A sliding fork hangs from two linear rails, and under each rail one plate joins two size 25 carriages to the fork's cross beam. From the beam's near face, the carriages are centred at 55 and 205 mm, each on a bed of resin 84 × 48 with four M6 screws from below on a 35 mm square; the beam, 80 mm wide, lies under the plate beyond that face, and two 6 mm webs are welded below, flush with the plate's long edges. The far carriage is pulled down with up to 4.3 kN, the holes must match the carriages after the fork is welded, and 600 plates are needed a year.

On its own, a flat plate couldn't carry 4.3 kN over 205 mm. It works as the top flange of a channel, with the two webs below, and only has to bring the screws' pull to them.

That sets width and thickness. At 70 mm wide, the webs leave 58 mm between them, room for the M6 heads and a key. The screws then sit 11.5 mm from a web. Two of them pull 2.2 kN, so 25 N m over the carriage's 84 mm bends 8 mm of steel to about 28 MPa.

The plate is 345 mm long: 3 mm past the far resin bed and 15 past the beam, which leaves a ledge for the weld. The blank is laser-cut from S235. Its eight 6.6 mm holes are drilled through a jig after welding, since heat would shift holes cut earlier.

CAD program (CadQuery, mm):

```python
"""Carriage plate. The beam's near face is at x = 645, with the carriages at smaller x; z = 0 is the underside, which lies on the beam."""

import cadquery as cq

CLEAR = {3: 3.4, 4: 4.5, 5: 5.5, 6: 6.6, 8: 9, 10: 11, 12: 13.5, 16: 17.5, 20: 22, 24: 26}
BLOCK_XS = (440, 590)
CARRIAGE_T = 8
FORK_X = 645
FORK_W = 80
GUSSET_RIM = 15
CARRIAGE_W = 70


def corners(x, y):
    return [(x, y), (-x, y), (-x, -y), (x, -y)]


BLOCK_SPOTS = [(x + dx, dy) for x in BLOCK_XS for dx, dy in corners(17.5, 17.5)]  # size 25 carriage: four M6 on 35 x 35
CARRIAGE_XS = (BLOCK_XS[0] - 45, FORK_X + FORK_W + GUSSET_RIM)

result = (
    cq.Workplane("XY", origin=(CARRIAGE_XS[0], 0, 0))
    .box(CARRIAGE_XS[1] - CARRIAGE_XS[0], CARRIAGE_W, CARRIAGE_T, centered=(False, True, False))
    .faces(">Z")
    .workplane(origin=(0, 0, 0))
    .pushPoints(BLOCK_SPOTS)
    .hole(CLEAR[6])
)
```
